We need the strap that holds a powered knee brace to the back of the thigh. At full power it is pulled with 308 N in all, half at each end.

Its middle passes through a metal keeper with a slot 26 × 2.8 mm, which must grip it so that it does not creep. At each end a clamping stud passes through, at the longest setting 142.3 mm along the strap from the middle. The stud's neck is 7 mm long along the strap and 4.2 mm across its flats. It must not turn while a dial is tightened on it with one hand. Its 12 mm head carries four small teeth that bite into the strap.

The wearer must be able to take up at least 20 mm at each end. A soft lining and an edge binding are sewn on later. The strap lives with sweat and rain.

At each end the strap has to adjust, hold 154 N and keep a stud from turning. One long slot does all three: 30 × 4.4 mm, running lengthwise. The stud's 4.2 mm flats cannot turn in it, and its 7 mm length leaves about 21 mm of adjustment between the slot's round ends. The neck is longer than the slot is wide, so it meets the round end early: were that end centred on the 142.3 mm setting, the stud would stop at 140.1 mm, 2.2 mm short. I therefore centre it 2.5 mm farther out, and the stud reaches 142.6 mm.

I use polyester webbing 25 mm wide and 3 mm thick, which sweat and rain hardly change. It enters the 26 mm keeper freely in width but is squeezed by 0.2 mm in thickness, which stops it creeping. Beside the slot there remain (25 - 4.4) × 3 = 62 mm², so 154 N is only 2.5 MPa. The thickness also gives the stud's teeth something to bite.

The strap is about 305 mm long, with ends rounded at 11.5 mm so that no corner curls up. About 5.5 mm of webbing closes each slot, for at the longest setting a longer end would run into the rear edge of the brace's thigh shell. As the strap is taken up, its end moves up to 21 mm forward and has to slide over that edge, between the shell and the soft tab that the stud clamps it to. If the stud slips to the end, the webbing takes 154/(2 × 5.5 × 3) = 4.7 MPa in shear. That sum takes the webbing as solid, but in a weave the short cut threads there can slide out. So outline and slots are cut in one stroke with a hot die, which fuses the edges and keeps both slots equally far from the middle. Before the strap is released, a sample must hold 154 N with the stud at the slot's outer end, and on the brace its end must slide over the shell's edge without jamming as the strap is taken up by the full 21 mm.

CAD program (CadQuery, mm):

```python
"""Upper strap, drawn bent as it is worn, though it is cut flat. Its middle lies at (0, 97, 0); -Y is the front, Z is up."""

import math
import cadquery as cq


def polar(radius, angle, about=(0, 0)):
    return about[0] + radius * math.cos(math.radians(angle)), about[1] + radius * math.sin(math.radians(angle))


WRAP_FLAT = 12
WRAP_R = 87
WRAP_LEAN = 4.4
WRAP_KNEE = (-69.5, 95)
STRAP_T = 3
STRAP_W = 25
UPPER_AT = 129
TAB_T, TAB_AT, TAB_R, TAB_LEAVES, TAB_BEND, TAB_DIAL = 2.5, 40.5, 90.5, 64, 62, 9.4
STRAP_REAR, STRAP_BEND, STRAP_END, STRAP_SLOT = 97, 80, 7, (4.4, 30)
SLOT_REACH = 2.5  # from the stud's longest setting out to the centre of the slot's round end, which the 7 mm neck can't enter fully

LEANING = cq.Location((0, *WRAP_KNEE), (1, 0, 0), -WRAP_LEAN)
TAB_CENTRE = polar(TAB_R - TAB_BEND, TAB_LEAVES - 90, (WRAP_FLAT, WRAP_R))  # of the tab's last bend
STRAP_DIAL = (LEANING * cq.Location((TAB_CENTRE[0] + TAB_BEND + TAB_T / 2, TAB_CENTRE[1] + TAB_DIAL, TAB_AT))).toTuple()[0]
STRAP_HALF = STRAP_DIAL[0] - TAB_T - STRAP_T / 2


def bow(offset):
    """A block whose sides and rear follow the strap's middle surface at an offset."""
    return (
        cq.Workplane("XY")
        .center(0, (STRAP_REAR + offset) / 2)
        .rect(2 * (STRAP_HALF + offset), STRAP_REAR + offset)
        .extrude(STRAP_W, both=True)
        .edges("|Z and >Y")
        .fillet(STRAP_BEND + offset)
    )


def slot_rim(depth):
    """The slot's outline where its walls, square to the strap, meet the plane at a depth in X from the axis of the bend."""
    width, length = STRAP_SLOT
    radius, middle = width / 2, STRAP_DIAL[2] - UPPER_AT
    front = STRAP_DIAL[1] - SLOT_REACH
    rear = front + length - width
    bend_from = STRAP_REAR - STRAP_BEND

    def place(y, z):
        along = y - bend_from
        if along > 0:
            along = depth * math.tan(along / STRAP_BEND)
        return cq.Vector(STRAP_HALF - STRAP_BEND + depth, bend_from + along, z)

    steps = 8
    arcs = [
        [place(*polar(radius, start + 90 * k / steps, (y, middle))) for k in range(steps + 1)]
        for y, start in ((front, 90), (front, 180), (rear, 270), (rear, 0))
    ]
    quarters = [cq.Edge.makeSpline(points, parameters=[float(k) for k in range(steps + 1)]) for points in arcs]
    return [
        quarters[0],
        quarters[1],
        cq.Edge.makeLine(arcs[1][-1], arcs[2][0]),
        quarters[2],
        quarters[3],
        cq.Edge.makeLine(arcs[3][-1], arcs[0][0]),
    ]


def strap_slot():
    """The upper strap's adjusting slot, at the right."""
    inner, outer = slot_rim(STRAP_BEND - 10), slot_rim(STRAP_BEND + 10)
    faces = [cq.Face.makeRuledSurface(a, b) for a, b in zip(inner, outer)]
    faces += [cq.Face.makeFromWires(cq.Wire.assembleEdges(rim)) for rim in (inner, outer)]
    return cq.Workplane(obj=cq.Solid.makeSolid(cq.Shell.makeShell(faces)))


# the strap's height and its round ends, seen from the side
side = (
    cq.Workplane("YZ")
    .center(STRAP_END + 0.1 + STRAP_REAR / 2, 0)
    .rect(STRAP_REAR, STRAP_W)
    .extrude(STRAP_HALF + STRAP_T, both=True)
    .edges("|X and <Y")
    .fillet(STRAP_W / 2 - 1)
)

slot = strap_slot()
strap = bow(STRAP_T / 2).cut(bow(-STRAP_T / 2)).intersect(side)
strap = strap.cut(slot).cut(slot.mirror("YZ"))

result = strap
```
